Inside each padded armrest of a treatment chair, two upright steel cheeks, 5 mm thick, run forward from a pivot shaft. They need a member between them that holds them 40 mm apart and carries the padded board. Distances are forward of the shaft's axis. The board's underside lies 37.5 mm above that axis, and its M6 screws come up at 130 and 330 mm on the centreline, clamping a plastic shell from below.

The cheeks taper toward the hand: at 360 mm they are only 20 mm deep below the board. A fixed stop round the shaft reaches 35 mm from its axis, and the arm must swing past it through 100°. People lean on the arm with 750 N, sometimes at the edge of the pad, 50 mm off centre. Two per chair make 2,000 a year.

A load at the pad's edge twists the arm by 750 N x 50 mm = 37.5 Nm, and two separate cheeks resist that poorly. A closed box tube welded between them makes the arm stiff in twist. Structural steel tube of 40 x 20 x 2 mm sets the cheeks' spacing by its own width, and its top is the seat for the board.

It starts 45 mm ahead of the shaft. Its nearest corner is then 48 mm from the axis, 13 mm clear of the fixed stop through the whole swing. It ends at 360 mm, where the cheeks have tapered to the tube's own 20 mm depth; any further and it would stand out below them, toward the shell. That is also 30 mm past the front screw.

The two screw holes are drilled 10 mm right through for welded steel liners, so that tightening doesn't crush the tube. It is sawn square, drilled in a jig and coated with the arm.

The part in CadQuery (millimetres):

```python
"""Arm tube. x runs forward from the shaft's axis; z = 0 is the board's underside, 37.5 mm above that axis."""

import cadquery as cq

RAIL_TUBE = (40, 20, 2)
LINER_D = 10
ARM_TUBE_SPAN, ARM_SCREWS = (45, 360), [(130, 0), (330, 0)]

wide, high, wall = RAIL_TUBE
length = ARM_TUBE_SPAN[1] - ARM_TUBE_SPAN[0]
start = (ARM_TUBE_SPAN[0], 0, -high / 2)

bore = (
    cq.Workplane("XY", origin=start)
    .box(length, wide - 2 * wall, high - 2 * wall, centered=(False, True, True))
    .edges("|X")
    .fillet(wall)
)
screws = cq.Workplane("XY").pushPoints(ARM_SCREWS).circle(LINER_D / 2).extrude(-25)

result = (
    cq.Workplane("XY", origin=start)
    .box(length, wide, high, centered=(False, True, True))
    .edges("|X")
    .fillet(2 * wall)
    .cut(bore)
    .cut(screws)
)
```
